A robot's torso is a thin ABS shell that hangs on a steel shoulder beam. At each shoulder something has to turn the end of the shell into a solid face that screws to the frame and can be undone.

Take the shoulder's axis and the frame flange's inner face as datum.
- The shell ends in a round boss, 104 mm inside and 112 mm outside, 0.1 mm short of the datum face. Inside, it is about 20 mm deep at front, back and top, but only about 5 mm at the bottom, where the torso bulges.
- The flange has four clearance holes for M6 screws on a 45 mm radius, at 45 degrees to the upper arm's line. The screws reach 8 mm past the face.
- The beam's 70 mm end plate sits on the axis and must pass freely.
- A 4 x 10 mm dowel, glued in through the boss on the arm's line, 6 mm behind the face, sets angle and depth.
- Load: half of a 6 kg torso, and a guest's push of 80 N.
- 300 a year.

The part has to become one with an ABS shell, so it is ABS and cemented in. Being a ring, it is turned and parted from thick tube, then drilled.

The outside is 103.8 mm, which leaves 0.1 mm of cement all round in the 104 mm boss. The 75 mm bore lets the 70 mm end plate through with 2.5 mm to spare all round.

Screws cut straight into ABS would wear out after a few removals, so four 8 mm holes take M6 heat-set inserts. Common ones need about 8 mm; in 7 mm holes, 1 mm too small, they would bulge or split the walls. On the 45 mm radius the holes leave 3.5 mm of plastic towards the bore and 2.9 mm towards the outside. A 77 mm bore would leave only 2.5 mm on its side. A length of 22 mm takes the 10 mm inserts and bonds over about 20 mm at front, back and top, but only about 5 mm at the bottom, where the boss is shallow. Even 5 mm all round would be 1600 mm², which 30 N of torso and the guest's 80 N load with only 0.07 N/mm² in shear.

The radial dowel hole is 4.1 mm, 6 mm behind the face, midway between two inserts. It clocks the ring while the cement sets, so the screw holes meet the flange.

The model, in build123d:

```python
"""Shoulder seat. Cemented into a shoulder of the torso; its inserts take the shoulder flange"""

import math
from build123d import *

WALL = 4
BOND = 0.1
BOSS_D = 112
SEAT_D, SEAT_BORE, SEAT_L, SEAT_SCREW = BOSS_D - 2 * (WALL + BOND), 75, 22, 45
SEAT_DOWEL, SEAT_DOWEL_AT = (4, 10), 6  # ISO 2338; through the torso's boss, it clocks a seat and sets its depth
UNDER = (Align.CENTER, Align.CENTER, Align.MAX)


def round_of(radius, start=0):
    return [(radius * math.cos(math.radians(start + 90 * k)), radius * math.sin(math.radians(start + 90 * k))) for k in range(4)]


def bores(points, d, plane=Plane.XY, depth=None):
    """Drills the piece in hand at points of a plane, right through or to a depth behind it."""
    with BuildSketch(plane) as circles:
        with Locations(*points):
            Circle(d / 2)
    extrude(circles.sketch, -(depth or 600), both=depth is None, mode=Mode.SUBTRACT)


def radial(angle, radius, z):
    """On a cylinder about z, pointing outward."""
    out = Vector(1, 0, 0).rotate(Axis.Z, angle)
    return Plane(out * radius + (0, 0, z), x_dir=(0, 0, 1), z_dir=out)


with BuildPart() as seat:
    Cylinder(SEAT_D / 2, SEAT_L, align=UNDER)
    Hole(SEAT_BORE / 2)
    chamfer(seat.edges().filter_by(GeomType.CIRCLE).group_by(Axis.Z)[-1], 0.5)
    bores(round_of(SEAT_SCREW, 45), 8)  # M6 heat-set inserts
    bores([(0, 0)], SEAT_DOWEL[0] + BOND, radial(0, BOSS_D / 2, -SEAT_DOWEL_AT), BOSS_D / 2)

result = seat.part
```
